Inside a covered linear axis, this body joins guides, screw drive and tool plate. Datum: screw axis at the body's mid-length; x along, y across, z up.

- Four runner blocks, 27 wide, centred at x ±32.5, y ±27, tops at z 1.5; each has M3 threads 3.5 deep on 15 × 20 and a top grease port at x ±18.9.
- Ball nut 22 × 38, from x 0 to 38, with a grease groove at x 32.5; thrust 1,130 N. It may neither slide nor turn.
- Tool plate at z 20, reached through two slots 10 wide at y ±27; eight M4 screws at x ±19 and ±46, and two 4 mm dowels, pressed 7 deep into this body, at x ±32.5, both at y 27. It presses with 1,500 N and delivers grease at x ±38.
- Grease can also come from either side, through 4 mm drive-in nipples, 5 long, at x ±32.5, z 5. A switch magnet, 5 across and 3 thick, sits flush in the +y side at x 0, z 5.
- Room: y ±41; at the centre z −17 to 16.8, beside the slots up to 10.5.
- Buffers 26 across meet it at x ±50; after 12.5 mm more it must stop solid.
- Sealing strips 12 × 1 end on it beyond x ±50, at y ±27, with their undersides at z 14.85.
- 1,500 a year.

Everything but the ends has one section: a middle body round the nut, a wing over each pair of runner blocks, and a rib up through each slot. I extrude it in 6063-T6 with the screw's way and a 3 mm grease gallery in each wing, then mill what must fit.

The body is 27 mm wide between the runner blocks, which locate on its sides. Round the 22 mm nut that leaves 2.5 mm at the thinnest, and 1.5 mm at the thread beyond it. The nut sits against a shoulder, held by an M24 × 1 ring, with a set screw in its keyway.

The ribs are 8.5 wide, 0.75 clear of each slot edge, and stand right over the runner blocks. The wings are 8 thick, with pockets that leave 5 mm under the M3 heads.

At both ends the wings run on by 12.5 mm beside a 40 mm opening for the buffer. They are the solid stop and carry the strip ends. Holes of 1 mm meter grease to each runner block.

CAD program (CadQuery, mm):

```python
"""Carriage."""

import math
import cadquery as cq

AXIS_Z = 21  # the screw above the base
TRACK_Y = 27  # rails, ribs and strips from the centre plane
CORE = {2.5: 2.05, 3: 2.5, 4: 3.3}
CLEAR = {2.5: 2.9, 3: 3.4, 4: 4.5}  # ISO 273 medium
FINE = 1  # pitch of the fine threads
RUN_OUT = 1.5  # drilled below a tapped length
LEAD_IN = 0.3
PRESS = 0.02
DIE_R = 0.4  # corners of extrusions
STOCK = 0.3  # left on extrusions where they are milled
FRAME_H = 40
SEAT_Z = 9.5
GROOVE_SUNK = 3
GROOVE_H = 1.3
PORT_X = 32.5
PORT_Z = 26
RUNNER_STEEL_L = 21.7
RUNNER_W = 27
RUNNER_H = 13
RUNNER_X = 32.5
RUNNER_HOLES = (15, 20)
RUNNER_CAP_L = 5.5
RUNNER_PORT = (RUNNER_STEEL_L + RUNNER_CAP_L) / 2
CARRIAGE_L, CARRIAGE_W = 100, 80
HORN_L, HORN_GAP = 12.5, 40  # the wings run on beside the buffers: they carry the strips' ends, and are the solid stop
HORN_X = CARRIAGE_L / 2 + HORN_L
WING_LOW = SEAT_Z + RUNNER_H - AXIS_Z
WING_T, WING_GRIP, WING_POCKET_W = 8, 5, 6
KEEL_Y = TRACK_Y - RUNNER_W / 2
KEEL_LOW, KEEL_FLAT, CROWN_TOP, CROWN_FLAT = -14, 6, 15.5, 7.5
RIB_W, RIB_TOP = 8.5, 20
SCREW_WAY_D = 16
GALLERY_Z, GALLERY_D = PORT_Z - AXIS_Z, 3  # grease runs along both wings
CROSS_WAY_D, CROSS_WAY_END, FEED_D = 3, 8.5, 2
OUTLET_D = 1  # meters the grease to each runner block
SIDE_NIPPLE_D, SIDE_NIPPLE_L = 4, 5
RIB_THREAD, CLAMP_THREAD = 9.5, 5
MAGNET_H = 3
MAGNET_POCKET_D = 5.1
NUT_KEY_X = 15  # set screw into the nut's keyway
NUT_D = 22
NUT_L = 38
NUT_RING_M = 24
NUT_RING_L = CARRIAGE_L / 2 - NUT_L
PLATE_SCREW_X = (19, 46)
PLATE_PIN_X, PLATE_PIN_D = 32.5, 4
PLATE_PIN_IN = 7
GREASE_X = 38
CROSS_THREAD = 5.5
STRIP_T = 1
STRIP_Z = FRAME_H - GROOVE_SUNK - GROOVE_H / 2
STEP_TOP = STRIP_Z - STRIP_T / 2 - AXIS_Z  # a strip's end lies on this step of the rib
CLAMP_AT = 7
SIDES = (1, -1)


def grid(pitch_a, pitch_b, count_a=2, count_b=2):
    return [((i - (count_a - 1) / 2) * pitch_a, (k - (count_b - 1) / 2) * pitch_b) for i in range(count_a) for k in range(count_b)]


RUNNERS = grid(2 * RUNNER_X, 2 * TRACK_Y)
RUNNER_SCREWS = [(x + a, y + b) for x, y in RUNNERS for a, b in grid(*RUNNER_HOLES)]
PLATE_SCREWS = [spot for x in PLATE_SCREW_X for spot in grid(2 * x, 2 * TRACK_Y)]
PLATE_PINS = [(s * PLATE_PIN_X, TRACK_Y) for s in SIDES]
GREASE_FEEDS = grid(2 * GREASE_X, 2 * TRACK_Y)
GREASE_OUTLETS = grid(2 * (RUNNER_X - RUNNER_PORT), 2 * TRACK_Y)
GALLERY_ENDS = grid(2 * HORN_X, 2 * TRACK_Y)
CLAMP_SCREWS = grid(CARRIAGE_L + 2 * CLAMP_AT, 2 * TRACK_Y)


def both_halves(half):
    """The outline whose right half is given from the bottom up."""
    return half + [(-a, b) for a, b in reversed(half)]


def face_at(part, origin, outward=(0, 0, 1), x_dir=(1, 0, 0)):
    """The place of a hole or screw in a face: its z axis points out of the metal."""
    return part.copyWorkplane(cq.Workplane(cq.Plane(origin=origin, xDir=x_dir, normal=outward)))


def hole(part, d, depth, lead_in=0, spots=((0, 0),)):
    part = part.pushPoints(spots)
    if lead_in:
        return part.cskHole(d, d + 2 * lead_in, 90, depth)
    return part.hole(d, depth)


def tapped_hole(part, m, depth, spots=((0, 0),)):
    part = hole(part, m, depth, spots=spots)
    return hole(part, CORE[m], depth + RUN_OUT, spots=spots)


def carriage_extrusion():
    keel, low, high = KEEL_Y + STOCK, WING_LOW - STOCK, WING_LOW + WING_T
    inner, outer, top = TRACK_Y - RIB_W / 2, TRACK_Y + RIB_W / 2, RIB_TOP + STOCK
    outline = both_halves([(KEEL_FLAT, KEEL_LOW), (keel, KEEL_LOW + keel - KEEL_FLAT), (keel, low), (CARRIAGE_W / 2, low), (CARRIAGE_W / 2, high), (outer, high),
                           (outer, top), (inner, top), (inner, high), (CROWN_FLAT + CROWN_TOP - high, high), (CROWN_FLAT, CROWN_TOP)])
    ways = (
        cq.Workplane("YZ")
        .circle(SCREW_WAY_D / 2)
        .pushPoints([(TRACK_Y, GALLERY_Z), (-TRACK_Y, GALLERY_Z)])
        .circle(GALLERY_D / 2)
        .extrude(HORN_X, both=True)
    )
    return cq.Workplane("YZ").polyline(outline).close().extrude(HORN_X, both=True).edges("|X").fillet(DIE_R).cut(ways)


def cross_way_depth(x):
    """One pair of cross ways ends in the galleries; the other goes on to the nut's groove, which meters its share from each side."""
    return CARRIAGE_W / 2 - (CROSS_WAY_END if x > 0 else TRACK_Y)


carriage = carriage_extrusion()
carriage = carriage.cut(cq.Workplane("XY", origin=(0, 0, RIB_TOP)).box(2 * HORN_X, CARRIAGE_W, RIB_TOP, centered=(True, True, False)))

horns = [(s * (HORN_X - HORN_L / 2), 0) for s in SIDES]
carriage = carriage.cut(cq.Workplane("XY").pushPoints(horns).box(HORN_L, HORN_GAP, 2 * RIB_TOP))  # room for a buffer
carriage = carriage.cut(
    cq.Workplane("XY", origin=(0, 0, STEP_TOP)).pushPoints(horns).box(HORN_L, CARRIAGE_W, RIB_TOP, centered=(True, True, False))
)
carriage = tapped_hole(face_at(carriage, (0, 0, STEP_TOP)), 3, CLAMP_THREAD, CLAMP_SCREWS)

# seats of the runner blocks
carriage = carriage.cut(
    cq.Workplane("XY", origin=(0, 0, WING_LOW - RUNNER_H))
    .pushPoints([(0, s * TRACK_Y) for s in SIDES])
    .box(2 * HORN_X, RUNNER_W, RUNNER_H, centered=(True, True, False))
)

pocket_l = CARRIAGE_W - 2 * (TRACK_Y + RUNNER_HOLES[1] / 2) + WING_POCKET_W
carriage = carriage.cut(
    cq.Workplane("XY", origin=(0, 0, WING_LOW + WING_GRIP))
    .pushPoints([spot for spot in RUNNER_SCREWS if abs(spot[1]) < TRACK_Y])
    .circle(WING_POCKET_W / 2)
    .extrude(WING_T - WING_GRIP + STOCK)
)
carriage = carriage.cut(
    cq.Workplane("XY", origin=(0, 0, WING_LOW + WING_GRIP))
    .pushPoints([(x, math.copysign(CARRIAGE_W / 2, y)) for x, y in RUNNER_SCREWS if abs(y) > TRACK_Y])
    .slot2D(pocket_l, WING_POCKET_W, 90)
    .extrude(WING_T - WING_GRIP + STOCK)
)
carriage = hole(face_at(carriage, (0, 0, WING_LOW + WING_GRIP)), CLEAR[3], WING_GRIP, spots=RUNNER_SCREWS)

carriage = face_at(carriage, (0, 0, RIB_TOP))
carriage = tapped_hole(carriage, 4, RIB_THREAD, PLATE_SCREWS)
carriage = hole(carriage, PLATE_PIN_D - PRESS, PLATE_PIN_IN + 1, LEAD_IN, PLATE_PINS)
carriage = hole(carriage, FEED_D, RIB_TOP - GALLERY_Z, spots=GREASE_FEEDS)

carriage = carriage.cut(
    cq.Workplane("XY", origin=(0, 0, WING_LOW)).pushPoints(GREASE_OUTLETS).circle(OUTLET_D / 2).extrude(GALLERY_Z - WING_LOW)
)

for x, y in grid(2 * PORT_X, CARRIAGE_W):
    carriage = face_at(carriage, (x, y, GALLERY_Z), (0, y, 0))
    carriage = hole(carriage, SIDE_NIPPLE_D, SIDE_NIPPLE_L + 1, LEAD_IN)
    carriage = hole(carriage, CROSS_WAY_D, cross_way_depth(x))

carriage = hole(face_at(carriage, (0, CARRIAGE_W / 2, GALLERY_Z), (0, 1, 0)), MAGNET_POCKET_D, MAGNET_H)

for x, y in GALLERY_ENDS:
    carriage = tapped_hole(face_at(carriage, (x, y, GALLERY_Z), (x, 0, 0), (0, 1, 0)), 4, CROSS_THREAD)

carriage = face_at(carriage, (CARRIAGE_L / 2, 0, 0), (1, 0, 0), (0, 1, 0))
carriage = hole(carriage, NUT_RING_M, NUT_RING_L - FINE)
carriage = hole(carriage, NUT_RING_M - FINE, NUT_RING_L + FINE)
carriage = hole(face_at(carriage, (NUT_L - FINE, 0, 0), (1, 0, 0), (0, 1, 0)), NUT_D, NUT_L - FINE, LEAD_IN)
carriage = hole(face_at(carriage, (NUT_KEY_X, 0, CROWN_TOP)), 4, CROWN_TOP)

result = carriage
```
